This stem opens and shuts 6.2 bar air in a hand tool. Zero is the rear face of the brass bushing it slides in.

- Bushing, going forward: a seat coned at 30° to the axis, from 6.8 down to 5.6 mm; a 5.6 mm throat to 10.5 mm, with side ports at 7.5 mm; a 5.0 mm guide from 12 to 32 mm.
- Behind zero: a 12 mm chamber, always under pressure, 7.5 mm long. A closing spring, 7 mm outside and 5.8 mm inside, stands on a seat at 11 mm and has 9.5 mm of room when the valve is shut.
- Trigger: a 5 mm hole from 36 to 43 mm in front, with an M4 set screw at 40 mm.

The trigger pushes the stem 4 mm rearwards with up to 30 N. Air must not leak past the guide, nor blow the stem out. The air is wet and oily. 10,000 a year.

Air and spring should both shut the valve, so the head goes at the rear, in the pressure chamber. It is 9.5 mm across, too large to pass the bushing, so the stem cannot be blown out.

A 1.5 mm O-ring in front of the head seals on the cone. A lip of 5.3 mm holds it there: it stands 1 mm above the groove's floor, two thirds of the cord, and still passes the 5.6 mm throat. Ahead of it the stem narrows to 3 mm, which leaves 17.6 mm² for the air. A second O-ring, of 1 mm cord, seals the guide with 15% squeeze and stays inside it over the whole 4 mm.

The shank is 4.92 mm, for 0.08 mm of play. A short tail behind the head centres the spring. At 30 N the 3 mm waist carries about 4 MPa. Stainless 304 stands the wet air. The blank is headed from wire, which saves turning a 9.5 mm bar down, and then grooved.

CAD program (FreeCAD, mm):

```python
"""Throttle stem. X runs rearwards, and the bushing's rear face lies at X = 83."""

import FreeCAD as App
import Part
from FreeCAD import Vector

EDGE = 0.5
SEAT_X = 83
STEM_D, STEM_X, STEM_RING_X, STEM_GLAND_D, STEM_WAIST_X, STEM_WAIST_D = 5, 40, 63, 3.3, 69, 3
POPPET_D = 9.5
POPPET_X = SEAT_X + 1.5
LIP_D, LIP_X = 5.3, 80.7  # the lip stands two thirds of the cord high, and keeps the seat ring in against the air
CORD = 1.5
STEM_FIT = STEM_D - 0.08

X_AXIS = Vector(1, 0, 0)


def radii(outline):
    return [Vector(x, d / 2, 0) for x, d in outline]


def solid(outline):
    """Closes an outline of (x, diameter) along the axis."""
    return [(outline[0][0], 0), *outline, (outline[-1][0], 0)]


def turn(*outline):
    """Revolves a closed outline of (x, diameter) about X."""
    points = radii(outline)
    face = Part.Face(Part.makePolygon(points + points[:1]))
    return face.revolve(Vector(0, 0, 0), X_AXIS, 360)


def groove(x0, x1, d):
    base = Vector(x0, 0, 0)
    outer = Part.makeCylinder(d / 2 + 10, x1 - x0, base, X_AXIS)
    return outer.cut(Part.makeCylinder(d / 2, x1 - x0, base, X_AXIS))


STEM_OUTLINE = [(STEM_X, STEM_FIT - 2 * EDGE), (STEM_X + EDGE, STEM_FIT), (LIP_X - 2, STEM_FIT), (LIP_X - 1, LIP_D), (SEAT_X, LIP_D),
                (SEAT_X, POPPET_D), (POPPET_X, POPPET_D), (POPPET_X, STEM_D), (POPPET_X + 2.5, STEM_D - 0.4)]
STEM_GROOVES = [(STEM_RING_X - 0.75, STEM_RING_X + 0.75, STEM_GLAND_D), (STEM_WAIST_X, LIP_X, STEM_WAIST_D), (SEAT_X - CORD, SEAT_X, STEM_GLAND_D)]

stem = turn(*solid(STEM_OUTLINE))
for x0, x1, d in STEM_GROOVES:
    stem = stem.cut(groove(x0, x1, d))

result = stem
Part.show(result)
```
